Design the guide for a hand-drawn spring plunger that locks a lifter's tilt. It sits in a 20 mm cheek tapped M33 x 1.5 and, measured outward from the cheek's inner face, houses a 23.95 mm plunger body that ends at 25 mm when engaged, a 15 mm spring from 25 to 49 mm, and a 10 mm stem whose ball knob must come to rest at 52 mm. The plunger is drawn 13 mm, where its 11.5 mm collar must be stopped; a plate swings 1.5 mm from the inner face, so nothing may stand proud there, and it loads the plunger with 27 kN, 7 mm outside the guide. Twice that must do no harm, in wet stone dust, for 200 guides a year.

The mouth of the bore is the hard spot. With 25 mm of plunger inside and the load 7 mm outside, the pressure there is 27,000/(24 x 25) + 6 x 27,000 x 19.5/(24 x 25²) = 256 MPa. Twice that, 512 MPa, is beyond structural steel, so the guide is 42CrMo4, bought quenched and tempered: in this size it then yields at 650 MPa or more, while soft-annealed bar would give way.

It is turned from 41 mm hexagon bar. The thread fills the cheek up to a 2.5 mm relief groove, which lets the 8 mm hexagon seat fully on the outer face.

The bore is reamed to 24 mm for 42 mm, since the drawn plunger's body reaches 38. Behind that it runs at 23.75 mm to 49 mm, where the spring sits. A 3 mm end wall with a 10.2 mm hole passes the stem but stops the collar, and its outer face, at 52 mm, is the knob's rest.

Outside the hexagon a 29 mm sleeve leaves 2.5 mm of wall round the bore. The part is zinc plated.

The part in FreeCAD (millimetres):

```python
"""Tilt guide."""

import math

import FreeCAD as App
import Part
from FreeCAD import Vector

CHEEK_T = 20
PLUNGER = 24
STROKE = 13
GUIDE_AF = 41
GUIDE_THREAD = 33
STEM_HOLE = 10.2
SPRING_BORE = 23.75
LATCH_SPRING = dict(wire=1.2, outer=15, active_coils=4.5, free_length=31, fitted_length=24)
TILT_LATCH = dict(guide=52, bore=49, hexagon=(CHEEK_T, CHEEK_T + 8), thread=(0, CHEEK_T))  # lengths from the guide's mouth


def rod(d, z0, z1):
    return Part.makeCylinder(d / 2, z1 - z0, Vector(0, 0, z0))


def hexagon(af, z0, z1):
    r = af / 2 / math.cos(math.radians(30))
    angles = [math.radians(60 * i) for i in range(6)]
    points = [Vector(r * math.cos(a), r * math.sin(a), z0) for a in angles]
    flats = Part.Face(Part.makePolygon(points + points[:1]))
    return flats.extrude(Vector(0, 0, z1 - z0))


def turned(outline):
    """Revolves an outline of (diameter, z) about Z."""
    points = [Vector(d / 2, 0, z) for d, z in outline]
    half = Part.Face(Part.makePolygon(points + points[:1]))
    return half.revolve(Vector(0, 0, 0), Vector(0, 0, 1), 360)


GUIDE_NECK, GUIDE_RELIEF = 30.8, 2.5
SLEEVE = 29


def guide_slide(latch):
    """Length of the reamed part of a guide's bore."""
    return latch["bore"] - LATCH_SPRING["fitted_length"] + STROKE + 4


latch = TILT_LATCH

(h0, h1), (tip, shoulder) = latch["hexagon"], latch["thread"]
neck = shoulder - GUIDE_RELIEF

body = hexagon(GUIDE_AF, h0, h1)
body = body.fuse(rod(SLEEVE, h1, latch["guide"]))
body = body.fuse(turned([(0, shoulder), (GUIDE_NECK, shoulder), (GUIDE_NECK, neck), (GUIDE_THREAD, neck), (GUIDE_THREAD, tip + 1), (GUIDE_THREAD - 2, tip), (0, tip)]))
body = body.removeSplitter()
body = body.cut(rod(PLUNGER, 0, guide_slide(latch)))
body = body.cut(rod(SPRING_BORE, 0, latch["bore"]))
body = body.cut(rod(STEM_HOLE, 0, latch["guide"]))

result = body.removeSplitter()
Part.show(result)
```
